- Stops a piston from turning as a ball screw drives it up and down inside a column.
- Datum: the piston's lower face at the bottom of its travel, z = 0. The piston is 31 mm long and rises 150 mm, so it sweeps z = 0 to 181.
- Piston: 49 mm across, with a keyway 8.2 mm wide whose floor is 21 mm from the axis. At assembly it enters the column from the top.
- Column: a groove 8.4 mm wide, with its floor 27.5 mm from the axis. Two M4 screws come through the wall from outside at z = 14 and 50, and adhesive bonds the key into the groove.
- Free length: z = −2.5 to 201, between a rubber stop and a housing.
- Torque: 2.5 N m at most, reversing, with vibration to 200 Hz.
- Quantity: 8,000 a year.

A torque of 2.5 N m at about 23 mm radius is only 109 N, so strength doesn't decide this part. Straightness and wear do. Bright C45 key steel, drawn to 8 × 6 mm, only has to be sawn, milled at one end and tapped.

At 8 mm wide it has 0.2 mm of play in the keyway. At 6 mm thick its face stands 21.5 mm from the axis, so it reaches 3 mm into the piston and stays 0.5 mm off the keyway's floor.

The length of 190 mm covers the whole 181 mm sweep, so the piston is fully engaged at both ends of travel. The top 5 mm narrows by 1.5 mm a side and leads the piston on. Two M4 threads take the screws.

The upper screw sits at z = 50, so 140 mm of key stands above it. On the screws alone, 109 N at the top of travel would bend the key by about 1 mm. The groove's side is only 0.2 mm away, so the key would knock against it at every reversal. Adhesive along the whole length prevents that, with the key clamped to the groove's floor until it sets.

The part in build123d (millimetres):

```python
"""Guide key.

The solid's z = 0 is the brief's datum. Its back lies on y = 0, the groove's floor, with the column's axis at y = -27.5.
Names that end in _Z are heights above the floor under the product, where the datum lies at KEY_Z.
"""

from build123d import *

KEY_W = 8
KEY_T = 6
KEY_Z = 80
KEY_L = 190
KEY_LEAD = (1.5, 5)  # across and along: the key's nose and the keyway's mouth find each other
BRACKET_Z = 112
KEY_SCREW_Z = (BRACKET_Z - 18, BRACKET_Z + 18)


def outline(points, plane=Plane.XY):
    """A closed outline; a third number rounds that corner."""
    with BuildSketch() as sketch:
        with BuildLine():
            Polyline([p[:2] for p in points], close=True)
        make_face()
        for x, y, r in (p for p in points if len(p) == 3):
            fillet(sketch.vertices().sort_by_distance((x, y, 0))[0], r)
    face = sketch.face()
    return plane * (face if face.normal_at().Z > 0 else -face)


def both_sides(points):
    """The right half of an outline, and its mirror image."""
    return points + [(-p[0], *p[1:]) for p in reversed(points)]


def facing(x, y, z, out):
    """A place on a wall, with z pointing out of it."""
    return Plane((x, y, z), z_dir=out).location


with BuildPart() as key:
    extrude(outline(both_sides([(KEY_W / 2, 0), (KEY_W / 2, KEY_L - KEY_LEAD[1]), (KEY_W / 2 - KEY_LEAD[0], KEY_L)]), Plane.XZ), KEY_T, dir=(0, -1, 0))
    with Locations(*[facing(0, 0, z - KEY_Z, (0, 1, 0)) for z in KEY_SCREW_Z]):
        Hole(2)

result = key.part
```
